A prosthetic thumb swings by hand about this post, which also carries the spring force that brakes it. It stands in an M5x0.5 thread through a 7.5 mm aluminium plate; from the plate's top, a 0.8 mm washer is followed by a hub with a 6 mm bore up to 7.8 mm, disc springs of 6.2 mm bore up to 11.2 mm, a 1 mm washer that must not turn, and an M6x0.5 nut 2 mm thick, by which the friction is set. The springs pull with about 490 N, the thumb swings over 68 degrees with 0.8 N m, and the nut must keep its place through years of use; 150 posts are needed annually.

This is a stud, turned and threaded from both ends in 303 stainless, which cuts fine threads cleanly. The lower thread is 7 mm long with its relief, nearly the plate's full depth. The plain part is 5.96 mm, so it runs in the 6 mm bore and makes a shoulder that stops on the plate.

The weakest section is the 4.3 mm relief under that shoulder: 490 N on 14.5 mm² is 34 MPa, which is low.

The top 4 mm has the M6x0.5 thread and two flats, 5 mm apart. They start at 10.5 mm, below the washer, so a washer with a matching hole is keyed to the post and no swing reaches the nut. The post takes the springs' drag instead: 490 N at their 3.1 mm inner radius, with a friction of 0.2, is 0.3 N m each way, which could in time unscrew it from the plate and ease the springs. So the post goes in with threadlocker, and so does its nut. A spanner on the same flats drives the post home. At 14.5 mm it ends just above the nut, and the fine pitch makes the friction easy to set.

The model, in FreeCAD:

```python
"""Swing post."""

import math
import FreeCAD as App
import Part
from FreeCAD import Vector

LEAD_IN = 0.3
FINE_PITCH = 0.5
POST_D, POST_L, POST_THREAD, POST_STUD, POST_RELIEF = 6, 14.5, 5, 7, (4.3, 1)
POST_TOP = 4
POST_FLATS = 5


def turned(profile):
    """A solid about Z from corners (diameter, z)."""
    points = [Vector(d / 2, 0, z) for d, z in profile]
    face = Part.Face(Part.makePolygon(points + points[:1]))
    return face.revolve(Vector(0, 0, 0), Vector(0, 0, 1), 360)


def broken(profile, *corners, by=LEAD_IN):
    """A turned profile with these corners chamfered."""
    out = []
    for k, (d, z) in enumerate(profile):
        if k in corners:
            for other in (profile[k - 1], profile[(k + 1) % len(profile)]):
                f = by / math.hypot((other[0] - d) / 2, other[1] - z)
                out.append((d + (other[0] - d) * f, z + (other[1] - z) * f))
        else:
            out.append((d, z))
    return out


POST_PROFILE = broken([(0, -POST_STUD), (POST_THREAD, -POST_STUD), (POST_THREAD, -POST_RELIEF[1]), (POST_RELIEF[0], -POST_RELIEF[1]), (POST_RELIEF[0], 0), (POST_D - 0.04, 0),
                       (POST_D - 0.04, POST_L - POST_TOP - FINE_PITCH), (POST_D, POST_L - POST_TOP), (POST_D, POST_L), (0, POST_L)], 1, 8)

post = turned(POST_PROFILE)
for side in (-1, 1):
    x = side * (POST_FLATS + POST_D) / 2
    corner = Vector(x - POST_D / 2, -POST_D / 2, POST_L - POST_TOP)
    post = post.cut(Part.makeBox(POST_D, POST_D, POST_TOP, corner))

result = post
Part.show(result)
```
